To cool a 2.2 kW motor, a fan on the shaft's tail must draw air in from behind and send it forward over the finned housing, whichever way the shaft turns. Its seat is 20 mm in diameter with a flat 8.5 mm from the axis; measured rearward from the shaft's shoulder, a retaining ring sits at 25.2 mm. The motor's end cover stands 2.6 mm in front of the shoulder and is 53 mm in radius there, widening forward. Around the fan, a cowl has an inside radius of 81.7 mm up to 19 mm, then narrows to about 58 mm at its rear wall, 37 mm back, where air enters within 52 mm radius. Speed reaches 3,000 rpm in dusty workshop air, and 50,000 are required each year.

Since the shaft may turn either way, curved blades are out: ten straight radial blades blow equally in both directions. They reach 76 mm radius, which leaves 5.7 mm to the cowl and gives a tip speed of 0.076 × 314 = 24 m/s. Their rear corners are cut back to follow the narrowing cowl.

The disc is only 48 mm in radius and lies on the motor side. Beyond it the blades are open, so the air can pass forward round the end cover.

I mould it in glass-filled polypropylene. Blades and disc are 2.4 mm thick at most, and the blades thin to 1.5 mm at their free edge for draft.

The bore is 19.9 mm, a push fit on the shaft, and its flat carries the torque. Only the first 16 mm grips; the rest is relieved for easier fitting. At 25 mm long, the hub leaves 0.2 mm before the retaining ring.

The part in CadQuery (millimetres):

```python
"""Fan. A small back disc and open radial blades, which blow in either direction of rotation"""

import math

import cadquery as cq

FAN_FIT = 0.1
FAN_D = 20
FAN_FLAT = 8.5
FAN_L = 25
FAN_R, FAN_DISC_R, FAN_WALL, FAN_SEAT, BLADES = 76, 48, 2.4, 16, 10


def outline(corners):
    points = [c[:2] for c in corners]
    sketch = cq.Sketch().polygon(points + points[:1])
    for u, v, radius in [c for c in corners if len(c) == 3]:
        sketch = sketch.vertices(cq.selectors.NearestToPointSelector((u, v, 0))).fillet(radius).reset()
    return sketch


def turned(corners):
    return cq.Workplane("XZ").placeSketch(outline(corners)).revolve(360, (0, 0, 0), (0, 1, 0))


hub = FAN_D / 2 + 3
blade = (
    cq.Workplane("YZ")
    .polyline([(-FAN_WALL / 2, 0), (FAN_WALL / 2, 0), (FAN_WALL / 2 - 0.45, FAN_L), (0.45 - FAN_WALL / 2, FAN_L)])
    .close()
    .extrude(FAN_R)
)
side = outline([(hub - 1, 0), (FAN_R, 0), (FAN_R - 0.5, FAN_L - 8, 3), (FAN_R - 12, FAN_L, 3), (40, FAN_L, 10), (hub - 1, FAN_L - 10)])
blade = blade.intersect(cq.Workplane("XZ").placeSketch(side).extrude(FAN_WALL, both=True))

fan = turned([(0, 0), (FAN_DISC_R, 0), (FAN_DISC_R - 0.1, FAN_WALL), (hub + 0.3, FAN_WALL, 1.2), (hub - 0.1, FAN_L), (0, FAN_L)])
for i in range(BLADES):
    fan = fan.union(blade.rotate((0, 0, 0), (0, 0, 1), i * 360 / BLADES))

bore_r = (FAN_D - FAN_FIT) / 2
flat_y = math.sqrt(bore_r**2 - FAN_FLAT**2)
bore = (
    cq.Workplane("XY")
    .moveTo(FAN_FLAT, -flat_y)
    .threePointArc((-bore_r, 0), (FAN_FLAT, flat_y))
    .close()
    .extrude(FAN_SEAT)
)
fan = fan.cut(bore)
fan = fan.cut(turned([(0, FAN_SEAT), (FAN_D / 2 + 0.3, FAN_SEAT), (FAN_D / 2 + 0.5, FAN_L), (0, FAN_L)]))

result = fan
```
